Inside the left end of a sideboard, this upright forms the side of a cupboard bay and carries one door and one end of a shelf. It stands between floor and top, 686.8 mm apart, and between front frame and back panel, 473.8 mm apart. From its lower front corner, two hinge plates have screw centres 33.5 mm back, at heights of 59 and 91 mm and of 547 and 579 mm; their screws enter 13 mm. A stretcher 22 mm thick and 50 mm high butts on its inner face in the top rear corner. The door weighs about 4.5 kg. The shelf, its own weight included, puts 223 N on two pins with 5 mm pegs, 10 mm long, and spoons that bear it from 2 to 12 mm off the face. It must have at least five heights about the 319 mm level. Yearly need: 300.

The liner is mostly a carrier for holes, so I make it from 18 mm MDF, routed and painted. Two rows of seven 5 mm holes run at 32 mm pitch, 37 mm from the front and rear edges, centred at 319 mm. They are 12 mm deep, which takes the 10 mm peg and leaves 6 mm of board. Each pin carries about 112 N, on average 2.2 N/mm² on its 5 by 10 mm of bearing. But the shelf bears about 7 mm out from the face, 12 mm from the peg's middle, and that lever brings the peak at the hole's mouth to 2.2 × (1 + 6 × 12/10) = 18 N/mm². MDF crushes round a peg at roughly 30 N/mm², so the holes hold, with far less to spare than the average suggests.

The hinge pilots are 2.5 mm for 3.5 mm screws, and leave 5 mm behind the screw. Three 8 mm dowels each in the lower, upper and front edges hold floor, top and frame. The middle one below is 32 mm off centre, so the liner can't be turned round. Two more holes in the face locate the stretcher, and two pilots in the rear edge take the back's screws.

The model, in CadQuery:

```python
"""Left liner."""

import cadquery as cq

DEPTH, HEIGHT = 508, 864
FRAME = 50
VENEER = 0.6
BOARD = 18
STRETCHER_T = 22
BACK_T = 6
BACK_SET = 10
LIP = 8
CLEAR = 90
RAIL_H = 50
GAP = 3
BUMPER = (10, 5)  # a door bumper's diameter and height; the height is the space between the door's back and the liner's front edge
PLATE_Y = 38.5  # a plate's screws lie the standard 37 + 1.5 behind the door's back
HINGE_IN = 90
PLATE_T = 3
PITCH, SETBACK, SHELF_HOLE, SHELF_HOLE_DEPTH, SHELF_HOLES = 32, 37, 5, 12, 7
DOWEL_D, DOWEL_L, DOWEL_FACE = 8, 35, 13  # where a dowel enters a board's face, it goes 13 deep
DOWEL_PAIR = 24
DOWEL_ROW = 192
UPRIGHT_KEY = 32
FITTING_SCREW = (3.5, 16)
BACK_SCREW = (3.5, 25)
PILOT = {3.5: 2.5, 4: 2.8}
BACK_SCREW_Z = 120
PANEL = BOARD + 2 * VENEER
CORE_D = DEPTH - VENEER
FRAME_T = PANEL + BUMPER[1]
BASE_TOP = CLEAR + RAIL_H
FLOOR, CEILING, REAR = BASE_TOP + BOARD, HEIGHT - PANEL, DEPTH - BACK_SET
OPEN_H = HEIGHT - FRAME - BASE_TOP
INNER_D = REAR - FRAME_T
INNER_H = CEILING - FLOOR
INNER_Y, INNER_Z = FRAME_T + INNER_D / 2, FLOOR + INNER_H / 2
BACKER_Y = DEPTH - (CORE_D - LIP) / 2
DOOR_H, DOOR_Z = OPEN_H - 2 * GAP, BASE_TOP + OPEN_H / 2
SIDES = (-1, 1)
PAIR, ROW = (-DOWEL_PAIR / 2, DOWEL_PAIR / 2), (-DOWEL_ROW, 0, DOWEL_ROW)

# Dowel holes are 0.5 deeper than the dowels go
EDGE_DEPTH = DOWEL_L - DOWEL_FACE + 0.5
FACE_DEPTH = DOWEL_FACE + 0.5

# Hole places, from the liner's middle
FLOOR_DOWELS = [(y, 0) for y in (-DOWEL_ROW, UPRIGHT_KEY, DOWEL_ROW)]
TOP_DOWELS = [(BACKER_Y - INNER_Y + y, 0) for y in ROW]
STRETCHER_DOWELS = [(REAR - STRETCHER_T / 2 - INNER_Y, CEILING - FRAME / 2 - INNER_Z + z) for z in PAIR]
FRAME_DOWELS = [(0, DOOR_Z - INNER_Z + z) for z in ROW]
SHELF_ROWS = [(e * (INNER_D / 2 - SETBACK), DOOR_Z - INNER_Z + (k - SHELF_HOLES // 2) * PITCH)
              for e in SIDES for k in range(SHELF_HOLES)]
PLATE_SCREWS = [(PANEL + PLATE_Y - INNER_Y, DOOR_Z - INNER_Z + e * (DOOR_H / 2 - HINGE_IN) + k * PITCH / 2)
                for e in SIDES for k in SIDES]
BACK_SCREWS = [(e * BACK_SCREW_Z, 0) for e in SIDES]

# The liner's faces; on the bottom and the top, local x runs to the rear
bottom = cq.Workplane(cq.Plane((0, 0, -INNER_H / 2), (0, 1, 0), (0, 0, -1)))
top = cq.Workplane(cq.Plane((0, 0, INNER_H / 2), (0, 1, 0), (0, 0, 1)))
inside = cq.Workplane("YZ", origin=(BOARD / 2, 0, 0))
front = cq.Workplane("XZ", origin=(0, -INNER_D / 2, 0))
rear = cq.Workplane("ZX", origin=(0, INNER_D / 2, 0))

liner = (
    cq.Workplane("XY")
    .box(BOARD, INNER_D, INNER_H)
    # dowels
    .copyWorkplane(bottom).pushPoints(FLOOR_DOWELS).hole(DOWEL_D, EDGE_DEPTH)
    .copyWorkplane(top).pushPoints(TOP_DOWELS).hole(DOWEL_D, EDGE_DEPTH)
    .copyWorkplane(inside).pushPoints(STRETCHER_DOWELS).hole(DOWEL_D, FACE_DEPTH)
    .copyWorkplane(front).pushPoints(FRAME_DOWELS).hole(DOWEL_D, EDGE_DEPTH)
    # shelf pins
    .copyWorkplane(inside).pushPoints(SHELF_ROWS).hole(SHELF_HOLE, SHELF_HOLE_DEPTH)
    # pilots for the hinge plates and the back
    .copyWorkplane(inside).pushPoints(PLATE_SCREWS).hole(PILOT[FITTING_SCREW[0]], FITTING_SCREW[1] - PLATE_T)
    .copyWorkplane(rear).pushPoints(BACK_SCREWS).hole(PILOT[BACK_SCREW[0]], BACK_SCREW[1] - BACK_T)
)

result = liner
```
